The main landing gear of a small model airplane plugs into its belly and carries two wheels. Datum: centre of the belly; x sideways, z up.

- Belly slot 18.5 mm long across the airplane. Below z 1.1 its ends flare to let the legs out, to 22.5 mm at the mouth, z −0.5. A barb 4 mm wide, with its crest at z 9.2, must catch under the gear; nothing may reach above z 11.
- Slot and hub bores are made 0.2 mm wider than the gear.
- Wheel centres at x ±60, z −35. Each hub reaches 6 mm inboard and 4.5 outboard of its centre, followed after 0.3 mm by a glued retainer 4 mm long.
- Hard landing: 2.75 N up on each wheel, without permanent bend. The gear is the only spring.
- Goes in and out by hand; used on damp grass.
- 20,000 a year.

One piece of stainless spring wire can be leg, spring and axle at once, and stands wet grass.

The load acts up to 51 mm out from the slot, so the moment is 140 N·mm. In 1.2 mm wire that gives 140 / 0.17 = 820 MPa, and about 1,000 on the inside of the 2.6 mm bends, against a strength near 1,800.

The middle forms a loop 17 mm wide with its axis at z 10. Its underside lies at 9.4, just above the barb, and the straight part between its bends is 11.8 mm, ample for the 4 mm barb.

The axles slope down 8° outward. As the legs spread under load the axles come level, at about 1.7 N a wheel. They end flush with the retainers. All six bends lie in one plane, which keeps the forming simple.

The model, in build123d:

```python
"""Gear wire."""

from build123d import *

GEAR_WIRE = 1.2
GEAR_BEND = 2.6
LOOP_HALF = 8.5
LOOP_Z = 10
TRACK = 120
AXLE_Z = -35
CAMBER_ANGLE = 8
HUB_IN, HUB_OUT, RETAINER_L = 6, 4.5, 4
AXLE_WAY = Vector(1, 0, 0).rotate(Axis.Y, CAMBER_ANGLE)
WHEEL_CENTRE = Vector(TRACK / 2, 0, AXLE_Z)
GEAR_LEG = [Vector(LOOP_HALF, 0, LOOP_Z), Vector(LOOP_HALF, 0, 0.5), WHEEL_CENTRE - AXLE_WAY * (HUB_IN + 1), WHEEL_CENTRE + AXLE_WAY * (HUB_OUT + 0.3 + RETAINER_L)]
GEAR_PATH = [(-p.X, 0, p.Z) for p in GEAR_LEG[::-1]] + [tuple(p) for p in GEAR_LEG]
corners = GEAR_PATH
d = GEAR_WIRE
radius = GEAR_BEND
wall = 0

with BuildPart() as wire:
    with BuildLine() as path:
        FilletPolyline(*corners, radius=radius)
    with BuildSketch(Plane(path.line @ 0, z_dir=path.line % 0)):
        Circle(d / 2)
        if wall:
            Circle(d / 2 - wall, mode=Mode.SUBTRACT)
    sweep()

result = wire.part
```
